A person pulls down a sheet metal shear's blade arm by this part, pushed in for light cuts and drawn out 350 mm for heavy ones. It slides in a socket of 28 mm bore, 452 mm deep, where an M8 thumb screw fixed in it runs in a slot from 82 to 440 mm behind the mouth, clamping it and ending its travel. A bought push-on grip, 125 mm long with a bore of 18 × 120 mm chamfered 1.5 mm at its mouth, is glued on the outer end, its middle about 527 mm from the mouth when pushed in and 877 mm when drawn out; there the operator may press with 700 N, in workshops and on building sites, and 200 are needed a year.

Drawn out, the bar bends most at the socket's mouth: 700 N × 877 mm / 2120 mm³ = 290 MPa. That is above the yield of S235, so it is quenched and tempered 42CrMo4, turned, ground and blackened.

- The diameter is 27.85 mm throughout the sliding length, 0.15 mm under the bore. No step or groove weakens it at the mouth.
- The tail is 450 mm long, so 100 mm stays in the socket at full reach.
- The M8 cross thread lies 14 mm from the tail's end. It stays at least 86 mm inside the mouth, away from the highest bending.
- Outside, 465 mm of bar leads to a core of 17.85 × 118 mm that runs on through the grip. The core sees only 700 N × 62 mm / 558 mm³ = 78 MPa.
- A 1.5 mm radius eases the step to the core.

The part in build123d (millimetres):

```python
"""Handle. Origin: where it leaves the arm when pushed in. The thumb screw's thread runs along x."""

import math
from build123d import *

CENTRE_DEPTH = 5  # of a centre hole of 60 degrees
HANDLE_D = 28
HANDLE_L = 465
GRIP_BORE, GRIP_CORE_L, GRIP_ROOT_R = 18, 118, 1.5  # the bar runs on through the grip
REACH, SOCKET_L, HANDLE_PLAY = 350, 100, 0.15  # the plain bar slides in its socket, and is drawn out for heavy cuts
TAIL_L = SOCKET_L + REACH
THUMB_IN = TAIL_L - 14
X = Vector(1, 0, 0)
Z = Vector(0, 0, 1)
UP = (Align.CENTER, Align.CENTER, Align.MIN)
DOWN = (Align.CENTER, Align.CENTER, Align.MAX)


def toward(at, z_way, x_way=None):
    return Plane(origin=at, x_dir=x_way, z_dir=z_way).location


def hole(at, along, d, depth):
    with Locations(toward(at, along)):
        Cylinder(d / 2, depth, align=UP, mode=Mode.SUBTRACT)


def centre_hole(at, along):
    with Locations(toward(at, along)):
        Cone(CENTRE_DEPTH * math.tan(math.radians(30)), 0, CENTRE_DEPTH, align=UP, mode=Mode.SUBTRACT)


def step(d, start, end, lead_in=0):
    """A length of a turned piece along z, chamfered at its end."""
    sense = Z if end > start else -Z
    with Locations(toward((0, 0, start), sense, X)):
        Cylinder(d / 2, abs(end - start) - lead_in, align=UP)
    if lead_in:
        with Locations(toward((0, 0, end), sense, X)):
            Cone(d / 2, d / 2 - lead_in, lead_in, align=DOWN)


def root(part, d, z):
    """The edge where a diameter along z meets its shoulder."""
    return part.edges().filter_by(GeomType.CIRCLE).filter_by(lambda edge: abs(edge.radius - d / 2) + abs(edge.arc_center.Z - z) < 0.001)


bar, core = HANDLE_D - HANDLE_PLAY, GRIP_BORE - HANDLE_PLAY
with BuildPart() as part:
    step(bar, 0, -TAIL_L, 1.5)
    step(bar, 0, HANDLE_L, 1)
    step(core, HANDLE_L, HANDLE_L + GRIP_CORE_L, 1)
    fillet(root(part, core, HANDLE_L), GRIP_ROOT_R)
    centre_hole((0, 0, HANDLE_L + GRIP_CORE_L), -Z)
    hole((-HANDLE_D / 2, 0, -THUMB_IN), X, 8, HANDLE_D)

result = part.part
```
